- Middle frame of a 3 kW servo motor: holds the wound stator, joins both end shields, and sheds about 105 W of winding loss.
- Datum: motor axis and front end face. The rear shield seats at 173 mm.
- Stator stack: 164.25 mm across, from 42 to 112 mm. It must hold 48 N m at 100 °C.
- Shield spigots: 163.99 h6, 8 mm long, with O-rings, at both ends.
- Eight M8 screws per end, at (±46.5, ±78) and (±78, ±46.5), reaching up to 18 mm in.
- Four M12 bolts with 24 mm washers pass outside, on a 200 mm circle at 45°.
- Connector base on top, 88 mm above the axis: foot 46 × 58, centred at 119.5 mm, M3 screws on 35 × 48.
- Lead bush for a 14 mm hole in a 7 mm wall, at 128 mm; M4 earth screw at x = -8, 114.5 mm.
- 12,000 a year.

The bolts need free corners along the whole length, so a constant section suits: 6063 extruded, sawn, then bored. Four flat sides 111 mm wide stand on a 173 mm barrel, which leaves 13.5 mm from each bolt's centre to the barrel. Grooves in the sides add cooling surface, and a plain land 48 mm wide takes the connector's foot.

The M8 tap holes are extruded through and only need threads, 20 mm deep. The front bore is 164 H7, so one cut centres both spigot and stack. The housing is shrunk on hot with 0.25 mm of interference, less up to 0.04 mm for the bore's H7; 0.06 to 0.10 mm is left at 100 °C. Even at 0.06 mm the 4.5 mm wall of the barrel presses on the stack with about 1 MPa, which holds some 300 N m at a friction of 0.1, and no set screw is needed. Behind the stack the bore stays at 162 mm, which gives a 1 mm shoulder to stop it and the 7 mm wall for the bush. The last 10 mm are bored to 164 H7 again, true to the front bore, for the rear shield's spigot.

The connector's M3 holes are blind, because they lie outside its seal. The earth screw gets a bare spot face.

CAD program (FreeCAD, mm):

```python
"""Housing. Z runs back from its front end face, and Y points up.
STACK_Z, BASE_Z, LEAD_HOLE_Z and the second value of EARTH_AT count from the front flange's mounting face, which lies FLANGE_T further forward."""

import math
import FreeCAD as App
import Part
from FreeCAD import Vector

TAP_DRILL = {3: 2.5, 4: 3.3, 5: 4.2, 6: 5, 8: 6.8, 12: 10.2}
FLANGE_T = 18
BASE_THREAD = (4.5, 5.5)
SPIGOT_H = 8
HOUSING, HOUSING_L, SIDE_W, BARREL_D = 176, 173, 111, 173
BORE, RAW_BORE = 164, 162  # bored, and as extruded
RIB_GAPS = ((24, 29.7, 5), (32.3, 37.7, 8), (40.3, 45.7, 4), (48.3, 52.3, 4))  # from, to, depth
FLUTES, FLUTE_FIRST, FLUTE_PITCH, FLUTE_R = 9, 68.4, 2.2, 0.7  # in the walls of the corner recesses
PORT = (46.5, 78)  # the eight M8 screws of each shield
PORT_THREAD = 20
LEAD_HOLE_D, LEAD_HOLE_Z, TOP_WALL = 14, 146, 9.5  # under the connector base
EARTH_AT = (-8, 132.5)
EARTH_SEAT_D = 10
EARTH_SEAT_DEPTH = 0.3
SHEET, SHEETS, STACK_Z = 0.5, 140, 60
STACK = SHEET * SHEETS
BASE_Z = 137.5
BASE_SCREWS = (35, 48)


def tan(degrees):
    return math.tan(math.radians(degrees))


def corners(across, along=None):
    return [(sx * across / 2, sy * (along or across) / 2) for sx in (-1, 1) for sy in (-1, 1)]


PORTS = [(sx * x, sy * y) for x, y in (PORT, PORT[::-1]) for sx in (-1, 1) for sy in (-1, 1)]


def line(start, end):
    return Part.LineSegment(start, end).toShape()


def arc(centre, start, end):
    """The shorter arc about the centre."""
    radius = (start - centre).Length
    middle = (start - centre) + (end - centre)
    middle.normalize()
    return Part.Arc(start, centre + middle * radius, end).toShape()


def tapped_hole(size, thread, drilled=None):
    """A tapped hole below z = 0. A blind one goes on at the tap drill's size, and ends in its point."""
    hole = Part.makeCylinder(size / 2, thread, Vector(0, 0, -thread))
    if drilled:
        core = TAP_DRILL[size] / 2
        point = core * tan(31)
        hole = hole.multiFuse([
            Part.makeCylinder(core, drilled - thread, Vector(0, 0, -drilled)),
            Part.makeCone(0, core, point, Vector(0, 0, -drilled - point)),
        ])
    return hole


def housing_bore(deep):
    """A chamfered bore below z = 0."""
    lead_in = Part.makeCone(BORE / 2, BORE / 2 + 0.7, 1.5, Vector(0, 0, -1.5))
    return lead_in.fuse(Part.makeCylinder(BORE / 2, deep - 1.5, Vector(0, 0, -deep)))


def facing(shape, point, direction):
    """The shape at a place whose z axis points along the direction."""
    place = App.Placement(Vector(*point), App.Rotation(Vector(0, 0, 1), Vector(*direction)))
    return shape.transformed(place.toMatrix())


def housing_section():
    """Outline of the housing: four flat sides, and a recess at each corner for the mounting bolts."""
    flat, wall, barrel = HOUSING / 2, SIDE_W / 2, BARREL_D / 2
    tip = 0.9  # rounding of the rib tips
    lands = [gap[0] - tip for gap in RIB_GAPS] + [wall - 1]
    # the recess wall runs into the barrel with a radius of 1
    root = math.sqrt((barrel + 1) ** 2 - (wall + 1) ** 2)
    root_x, root_y = [v * barrel / (barrel + 1) for v in (root, wall + 1)]
    flute_half = math.sqrt(FLUTE_R ** 2 - 0.25 ** 2)

    edges = [line(Vector(flat, -lands[0], 0), Vector(flat, lands[0], 0))]
    for side in (-1, 1):
        def at(x, y):
            return Vector(x, side * y, 0)

        for (start, end, depth), land in zip(RIB_GAPS, lands[1:]):
            r = (end - start) / 2
            floor = flat - depth
            edges += [
                arc(at(flat - tip, start - tip), at(flat, start - tip), at(flat - tip, start)),
                line(at(flat - tip, start), at(floor + r, start)),
                Part.Arc(at(floor + r, start), at(floor, start + r), at(floor + r, end)).toShape(),
                line(at(floor + r, end), at(flat - tip, end)),
                arc(at(flat - tip, end + tip), at(flat - tip, end), at(flat, end + tip)),
                line(at(flat, end + tip), at(flat, land)),
            ]

        edges.append(arc(at(root, wall + 1), at(root_x, root_y), at(root, wall)))
        x = root
        for k in range(FLUTES):
            middle = FLUTE_FIRST + k * FLUTE_PITCH
            edges.append(line(at(x, wall), at(middle - flute_half, wall)))
            x = middle + flute_half
            edges.append(arc(at(middle, wall + 0.25), at(middle - flute_half, wall), at(x, wall)))
        edges.append(line(at(x, wall), at(flat - 1, wall)))
        edges.append(arc(at(flat - 1, wall - 1), at(flat - 1, wall), at(flat, wall - 1)))
    edges.append(arc(Vector(0, 0, 0), Vector(root_x, root_y, 0), Vector(root_y, root_x, 0)))

    outline = [e.rotated(Vector(0, 0, 0), Vector(0, 0, 1), 90 * k) for k in range(4) for e in edges]
    return Part.Face(Part.Wire(Part.sortEdges(outline)[0]))


HOUSING_SEAT = STACK_Z + STACK - FLANGE_T  # the stator stops on a shoulder here
BASE_TAPS = [(x, BASE_Z + z) for x, z in corners(*BASE_SCREWS)]
EARTH_TAP = (EARTH_AT[0], HOUSING / 2, EARTH_AT[1] - FLANGE_T)

top = HOUSING / 2
housing = housing_section().extrude(Vector(0, 0, HOUSING_L))
housing = housing.cut(Part.makeCylinder(RAW_BORE / 2, HOUSING_L))
housing = housing.cut([Part.makeCylinder(TAP_DRILL[8] / 2, HOUSING_L, Vector(x, y, 0)) for x, y in PORTS])
housing = housing.cut(facing(housing_bore(HOUSING_SEAT), (0, 0, 0), (0, 0, -1)))
housing = housing.cut(facing(housing_bore(SPIGOT_H + 2), (0, 0, HOUSING_L), (0, 0, 1)))

port_tap = tapped_hole(8, PORT_THREAD)
housing = housing.cut([facing(port_tap, (x, y, z), (0, 0, way)) for x, y in PORTS for z, way in ((0, -1), (HOUSING_L, 1))])

lead_hole = Part.makeCylinder(LEAD_HOLE_D / 2, TOP_WALL, Vector(0, 0, -TOP_WALL))
housing = housing.cut(facing(lead_hole, (0, top, LEAD_HOLE_Z - FLANGE_T), (0, 1, 0)))

base_tap = tapped_hole(3, *BASE_THREAD)  # blind, for they lie outside the seal
housing = housing.cut([facing(base_tap, (x, top, z - FLANGE_T), (0, 1, 0)) for x, z in BASE_TAPS])

earth_seat = Part.makeCylinder(EARTH_SEAT_D / 2, EARTH_SEAT_DEPTH, Vector(0, 0, -EARTH_SEAT_DEPTH))
housing = housing.cut(facing(tapped_hole(4, TOP_WALL), EARTH_TAP, (0, 1, 0)))
housing = housing.cut(facing(earth_seat, EARTH_TAP, (0, 1, 0)))

result = housing
Part.show(result)
```
